Our two-legged toy stands on narrow runners, and each runner needs a bar across it near toe and heel to keep the robot from falling over. One shape should serve all four places: 80,000 a year.

Zero is the sole, at the runner's outer face. The runner is 3 mm plywood, 17.5 mm high at this point. It has a notch 3 mm wide, open at the sole and 5 mm high, and above it a slot 3 mm wide from 8.05 to 14.45 mm. The robot's centre line is 30.6 mm inward, where the other foot's bars begin their half. Outward, 26.9 mm is free, as the robot may be 115 mm wide.

Worst load is the whole robot, 2.1 N, on one end of one bar. Children fit it by hand and must be able to take it off again. The kit's shortest screw is 2.2 x 3 mm with a 4.2 mm head.

The bar has to be long for support and still go through a slotted runner from one side. I cut it by laser from 3 mm plywood, 50 mm long: 25 mm outward, and 22 mm inward past the runner. It ends 5.6 mm short of the centre line, so left and right bars can't touch.

The inner half is 5 mm high to pass the notch. The whole robot on its end gives 2.1 x 25 = 53 N mm at the runner's outer face, and 53/12.5 = 4 MPa. The outer half is 8 mm high.

An ear, 6.5 mm high, goes through the upper slot and is gripped by 0.1 mm. With the bar in the notch below, it stops the piece from twisting. A step 17.5 mm high bears on the runner's outer face.

The lock screw sits in a 1.6 mm pilot in the ear, 2.1 mm past the runner. The pilot is drilled after cutting, as the laser cuts no hole under 2.1 mm in this sheet. The edge of its head then touches the inner face, and the bar can't slide out until the screw is removed. Exposed corners are rounded to 1.2 mm.

The part in OpenSCAD (millimetres):

```openscad
// Crossbar.

$fn = 96;
eps = 0.01;

PLY = 3;  // the sheet is bought sanded to 2.9 to 3.0; slots are this wide, and grip a tab by its cut ends only
SCREW_HEAD = 4.2;
PILOT = 1.6;
TOE_H = 17.5;
BAR_OUTSIDE = 25;  // all four are alike
BAR_INSIDE = 22;
BAR_H = 8;
BAR_INNER_H = 5;
BAR_R = 1.2;
STEP_W = 7.4;
STEP_FOOT = 9;
STEP_KNEE = 11;
LOCK_Z = [8, 14.5];
LOCK_OUT = 5;

LOCK_AT = [-PLY - SCREW_HEAD / 2, (LOCK_Z[0] + LOCK_Z[1]) / 2];

tip = -PLY - BAR_INSIDE;
lock = -PLY - LOCK_OUT;

module outline() {
    offset(r = BAR_R) offset(delta = -BAR_R)
        polygon([
            [tip, 0], [BAR_OUTSIDE, 0], [BAR_OUTSIDE, BAR_H], [STEP_FOOT, BAR_H], [STEP_W, STEP_KNEE], [STEP_W, TOE_H], [0, TOE_H],
            [0, LOCK_Z[1]], [lock, LOCK_Z[1]], [lock, LOCK_Z[0]], [0, LOCK_Z[0]], [0, BAR_INNER_H], [tip, BAR_INNER_H]
        ]);
    // the toe's corner over the lock stays sharp
    translate([0, LOCK_Z[1]])
        square([STEP_W / 2, TOE_H - LOCK_Z[1]]);
}

difference() {
    linear_extrude(height = PLY) outline();
    translate([LOCK_AT[0], LOCK_AT[1], -eps])
        cylinder(h = PLY + 2 * eps, r = PILOT / 2);
}
```
